A hydraulic gearmotor swings the arm of an underwater vehicle through one pair of spur gears. Design the small gear on the motor's shaft.

- **Mate:** a stainless steel wheel of 42 teeth, module 1.25, 20° pressure angle, face 20 mm. The shafts are 37.5 mm apart.
- **Shaft:** 10 mm, with a key 3 mm wide that reaches 6.2 mm from the axis, along the last 20 mm.
- **Room:** a round recess 27 mm across and 22 high, packed with grease that may take up some sea water.
- **Torque:** 9.6 N m in work. When something knocks the arm, the motor's brake slips at 15 N m.
- **Motion:** slow and back and forth, about 8 rpm.
- **Number:** 240 a year.

The centre distance settles the teeth: 2 × 37.5 / 1.25 = 60 in all, less 42, leaves 18. The gear is then 25 mm over its tips and clears the recess by 1 mm all round.

Stainless steel on stainless steel would gall at this slow speed, so the pinion is phosphor bronze, which also stands wet grease.

The knock is the worst load: 15 N m at a pitch radius of 11.25 mm is 1,330 N on a tooth. With the full face of 20 mm the root bears 1,330 / (20 × 1.25 × 0.31) = 170 MPa, which hard bronze takes now and then; in work it is about 110.

The keyway reaches 6.4 mm from the axis and leaves about 3 mm of metal under the tooth roots. The teeth are thinned by 0.15 mm for backlash. The blank is turned and reamed, and keyway and teeth run straight through, so one broach and one hob finish it.

The part in build123d (millimetres):

```python
"""Slew pinion."""

import math
from build123d import *

Z = Vector(0, 0, 1)
DOWN = (Align.CENTER, Align.CENTER, Align.MAX)


def polar(radius, angle):
    return Vector(radius * math.cos(math.radians(angle)), radius * math.sin(math.radians(angle)))


BACKLASH, KEYWAYS = 0.15, {8: (2, 5), 10: (3, 6.4)}  # DIN 6885 by the shaft: width, and reach from the axis
SLEW_MODULE = 1.25
SLEW_TEETH = (18, 42)
SLEW_FACE = 20
SLEW_SHAFT = 10


def drill(places, d, depth):
    with Locations(*places):
        Cylinder(d / 2, depth, align=DOWN, mode=Mode.SUBTRACT)


def involute(module, teeth):
    pitch = module * teeth / 2
    base, root, tip = pitch * math.cos(math.radians(20)), pitch - 1.25 * module, pitch + module
    unwound = lambda r: math.degrees(math.sqrt((r / base) ** 2 - 1) - math.acos(base / r))
    half = lambda r: math.degrees((math.pi * module / 2 - BACKLASH) / (2 * pitch)) + unwound(pitch) - unwound(max(r, base))
    low, mid = max(base, root), (max(base, root) + tip) / 2
    with BuildSketch() as wheel:
        with BuildLine():
            for a in (360 * k / teeth for k in range(teeth)):
                for s in (-1, 1):
                    ThreePointArc([polar(r, a + s * half(r)) for r in (low, mid, tip)])
                    if root < base:
                        Line(polar(root, a + s * half(low)), polar(low, a + s * half(low)))
                ThreePointArc([polar(tip, a + s * half(tip)) for s in (-1, 0, 1)])
                ThreePointArc([polar(root, b) for b in (a + half(low), a + 180 / teeth, a + 360 / teeth - half(low))])
        make_face()
    return wheel.sketch


module = SLEW_MODULE
teeth = SLEW_TEETH[0]
wide = SLEW_FACE
shaft = SLEW_SHAFT

key, reach = KEYWAYS[shaft]
with BuildPart() as p:
    extrude(involute(module, teeth), wide, dir=Z)
    drill([Pos(0, 0, wide)], shaft, wide)
    Box(reach, key, wide, align=(Align.MIN, Align.CENTER, Align.MIN), mode=Mode.SUBTRACT)

result = p.part
```
